We need the piece that holds the two front castors of a tray-carrying robot. Datum: the floor midway between the drive wheels, x to the left, y to the back; everything is mirrored in x.

The castors' top plates (60 × 60, four M6 on a 48 × 48 pitch) bear against the underside at z 70, centred at (95, -200). One castor can take 250 N. The piece stands on spacers whose tops are also at z 70, with M6 screws from above at (34, -222) and (170, -128). On top sits a lidar bracket with M5 screws at (12, -174). Two M12 × 1 sensors look straight down at (95, -237).

A swinging suspension arm fills x 97 to 149 from y -138 backward; keep clear of it. The base's plastic band curves round the front; at z 70 its inner face passes (95, -254), (126, -239) and (181, -196). Stay inside it. Wet floors. 1,000 a year.

Everything mates with two level faces, so a flat plate does the job: 6 mm S235, laser-cut, tapped in a jig and zinc plated against the damp.

The castor stands between two spacers 165 mm apart. 250 N there bends the plate with 9.7 N·m. Across a section of about 78 mm after holes (468 mm³) that is 21 MPa. The narrow arm to the outer screw is about 23 mm wide and sees 95 N × 39 mm = 3.7 N·m on 138 mm³, or 27 MPa, still far below the yield. The 6 mm also gives the M6 castor screws a full diameter of thread, so no nuts are needed on top.

The sensors' centres lie 3 mm beyond the plate's straight front edge. Rather than move the whole edge forward, I add a round ear of 24 mm at each, which leaves 6 mm of metal round the thread. At the back the edge stops at y -160, and only a narrow arm at each side reaches past the suspension to the outer spacer screw. Outer corners have a 6 mm radius.

CAD program (CadQuery, mm):

```python
"""Castor bridge. Carries the front castors, the lidar and the two sensors that look straight down."""

import cadquery as cq

CLEAR = {3: 3.4, 4: 4.5, 5: 5.5, 6: 6.6, 8: 9}  # clearance holes


def pairs(*spots):
    """Each spot on the left, then on the right."""
    return [(side * x, *rest) for x, *rest in spots for side in (1, -1)]


def square(pitch_x, pitch_y, x=0, y=0):
    return [(x + i * pitch_x / 2, y + j * pitch_y / 2) for j in (-1, 1) for i in (1, -1)]


CASTORS = pairs((95, -200), (152, 144))  # the front pair, then the back pair, which another plate holds
CASTOR_H = 70
CASTOR_HOLES = 48
BRIDGE_T = 6
FRONT_BRIDGE = [(0, -160), (147, -160), (158, -116), (181, -116), (181, -150), (126, -234), (0, -234)]
FRONT_BOLTS = pairs((34, -222), (170, -128))
LIDAR_BOLTS = pairs((12, -174))
EDGE_SENSORS = [(x, y - 37) for x, y in CASTORS[:2]]
STEP_SENSOR = (12, 45)
STEP_TAB_W = 24

CASTOR_SCREWS = [spot for castor in CASTORS for spot in square(CASTOR_HOLES, CASTOR_HOLES, *castor)]

# The left half, mirrored over the middle line
bridge = (
    cq.Workplane("XY", origin=(0, 0, CASTOR_H))
    .polyline(FRONT_BRIDGE)
    .close()
    .extrude(BRIDGE_T)
    .edges("|Z and (not <X)")
    .fillet(6)
    .mirror("YZ", union=True)
)

# Sensor tabs
bridge = bridge.union(
    cq.Workplane("XY", origin=(0, 0, CASTOR_H))
    .pushPoints(EDGE_SENSORS)
    .circle(STEP_TAB_W / 2)
    .extrude(BRIDGE_T)
)

# Holes
bridge = bridge.cut(
    cq.Workplane("XY", origin=(0, 0, CASTOR_H))
    .pushPoints(EDGE_SENSORS)
    .circle(STEP_SENSOR[0] / 2)
    .pushPoints(FRONT_BOLTS)
    .circle(CLEAR[6] / 2)
    .pushPoints(CASTOR_SCREWS[:8])
    .circle(6 / 2)
    .pushPoints(LIDAR_BOLTS)
    .circle(5 / 2)
    .extrude(BRIDGE_T)
)

result = bridge
```
